- Hand lever of a buckle that holds the cover of a splice box shut while its bolts are out.
- Datum: lever pin axis, lever shut; x outward, z up, y along the pin.
- Pin: 4 mm across, 22 long, fast in an elastic link 15 wide with a 4 mm radius round the pin. The link hangs straight down and pulls down with up to 240 N.
- Cover ledge: top at z −8.5, tip at x 4.5, with a lip 0.6 high along the tip; it lies between cheeks 23.5 apart at their foot, which open slightly upward.
- Raised, the lever must free 3.9 mm: 1.3 of link stretch, 2 of gasket spring-back and the lip.
- It stays shut by itself; at most 100 N by hand.
- Room outward: to x 13.
- Outdoors, −40 to +65 °C; 60,000 a year.

A cam that passes centre needs no separate latch. Two cams of 4 mm radius sit 4.5 mm from the pin, one each side of the link. That throw covers the 3.9 mm asked for. Shut, they stand 6 degrees past centre and the handle rests on the ledge's tip, so the pull keeps the lever closed.

The handle reaches 36 mm below the pin. With friction of 0.3 the most it can need is 240 × (4.5 + 0.3 × 6) / 36 = 42 N.

The material is nylon with 30% glass, for stiff cams, injection moulded. The mould parts at the cams' centre, and a side core forms each pin hole. The window for the link runs on down the handle as a hollow, which leaves an outer wall 3 mm thick at the cams and 1.9 mm at the tip. Its sides lean 3 degrees where steel shuts on steel. The back slopes by 10 degrees, to clear the lip when the lever is raised.

CAD program (CadQuery, mm):

```python
"""Buckle lever. About its pin. Shut, the cam stands past centre and the handle rests on the ledge's tip."""

from math import cos, radians, sin, tan
import cadquery as cq

WIDTH = 200
DRAFT = 1
SHUT_OFF = 3  # the draft where steel shuts on steel
SHUT_LEAN = tan(radians(SHUT_OFF))
RIB = 3
LEVER_W, LEVER_TOP, LEVER_R = 23.5, 6.5, 8
PIVOT_X = 87
PIN_BORE = 4.2
LEDGE_X = 91.5
CAM_R, CAM_THROW, PAST_CENTRE, LEVER_L = 4, 4.5, 6, 36  # the throw takes up the link's stretch and the gaskets' spring-back
BACK_LEAN = 10
CAM_AT = (-CAM_THROW * sin(radians(PAST_CENTRE)), -CAM_THROW * cos(radians(PAST_CENTRE)))
LINK_W = 15
LINK_R = 4


def pad(x0, x1, y0, y1, z0, z1, draft=DRAFT):
    """The plan, full size at z0 and narrower at z1."""
    block = (
        cq.Workplane("XY")
        .center((x0 + x1) / 2, (y0 + y1) / 2)
        .rect(x1 - x0, y1 - y0)
        .extrude(abs(z1 - z0), taper=draft)
    )
    if z1 < z0:
        block = block.mirror("XY")
    return block.translate((0, 0, z0))


def lever_hollow():
    """The room for the link between the lever's two cams. Above their centre the mould shuts on its sides."""
    parting, top = CAM_AT[1], LINK_R + 0.5
    half, out = LINK_W / 2 + 0.2 + (top - parting) * SHUT_LEAN, WIDTH / 2 - PIVOT_X - RIB
    upper = (
        pad(-2 * CAM_R, out, -half, half, parting, top, SHUT_OFF)
        .faces(">Z").edges(">X").fillet(LEVER_R - RIB)
    )
    length, depth = out + 2 * CAM_R, parting + LEVER_L
    spread = 2 * depth * tan(radians(DRAFT))
    lower = (
        cq.Workplane("XY", origin=(out - length / 2, 0, parting))
        .rect(length, 2 * half)
        .workplane(offset=-depth)
        .rect(length + spread, 2 * half + spread)
        .loft()
    )
    return upper.union(lower)


(cam_x, cam_z), out, stop = CAM_AT, WIDTH / 2 - PIVOT_X, LEDGE_X - PIVOT_X
back = cam_x - CAM_R + (LEVER_TOP - cam_z) * tan(radians(BACK_LEAN))
side = cq.Workplane("XZ", origin=(0, LEVER_W, 0))

lever = (
    side.polyline([
        (cam_x - CAM_R, cam_z),
        (stop, cam_z),
        (stop + 0.2, -LEVER_L / 2),
        (out - CAM_R, -LEVER_L),
        (out, -LEVER_L),
        (out, LEVER_TOP),
        (back, LEVER_TOP),
    ])
    .close()
    .extrude(2 * LEVER_W)
    .faces(">Z").edges(">X").fillet(LEVER_R)
)
cam = cq.Workplane("XZ", origin=(cam_x, LEVER_W, cam_z)).circle(CAM_R).extrude(2 * LEVER_W)
envelope = pad(-out, out, -LEVER_W / 2, LEVER_W / 2, cam_z, LEVER_TOP).union(
    pad(-out, out, -LEVER_W / 2, LEVER_W / 2, cam_z, -LEVER_L)
)
pin = cq.Workplane("XZ", origin=(0, LEVER_W, 0)).circle(PIN_BORE / 2).extrude(2 * LEVER_W)

result = lever.union(cam).intersect(envelope).cut(lever_hollow()).cut(pin)
```
